- Purpose: give three fast acetal planet gears a smooth face to run against, at the motor end of a gearbox.
- Datum: the front face of the motor adapter, z = 0, toward the gears.
- Adapter face: 16.35 mm across inside a 0.3 mm chamfer, with a 6.2 mm central bore and four open notches nearly 5 mm wide, which gear teeth would catch on.
- Housing: a recess 16.5 mm across with two flats 15.4 mm apart; its floor, the ring gear's end, is at z 0.4.
- Planets: 5.8 mm across, centred 4.5 mm from the axis, rear faces at z 0.4.
- A pinion 4.38 mm across turns through the middle.
- Planets spin at up to 4,800 rpm in grease and drag lightly; the piece must not turn with them.
- 200,000 a year.

The gears need a flat, hard face that bridges the notches, in 0.4 mm of depth. Spring-steel strip gives that with no later hardening. A compound die blanks the outline and the bore in one stroke, which keeps the piece flat, and tumbling takes off the burr.

It is 0.3 mm thick, so 0.1 is left and the screwed-up gearbox can't pinch it. The outside is 16.3 mm with two flats 15.2 apart, 0.2 under the recess on both sizes. The flats stop it turning with the planets, with no pin or tab to add.

The 5 mm bore clears the pinion by 0.31 mm all round. It is smaller than the adapter's bore, so the washer backs the planets to within 2.5 mm of the axis.

The model, in CadQuery:

```python
"""Wear washer."""

import cadquery as cq

WASHER_D, WASHER_BORE, WASHER_T = 16.3, 5, 0.3
WASHER_FLATS = 15.2


def flatted(d, over_flats, thickness):
    """A disc with flats toward +x and -x."""
    disc = cq.Workplane("XY").circle(d / 2).extrude(thickness)
    return disc.intersect(
        cq.Workplane("XY").rect(over_flats, 2 * d).extrude(thickness)
    )


washer = flatted(WASHER_D, WASHER_FLATS, WASHER_T).cut(
    cq.Workplane("XY").circle(WASHER_BORE / 2).extrude(WASHER_T)
)

result = washer
```
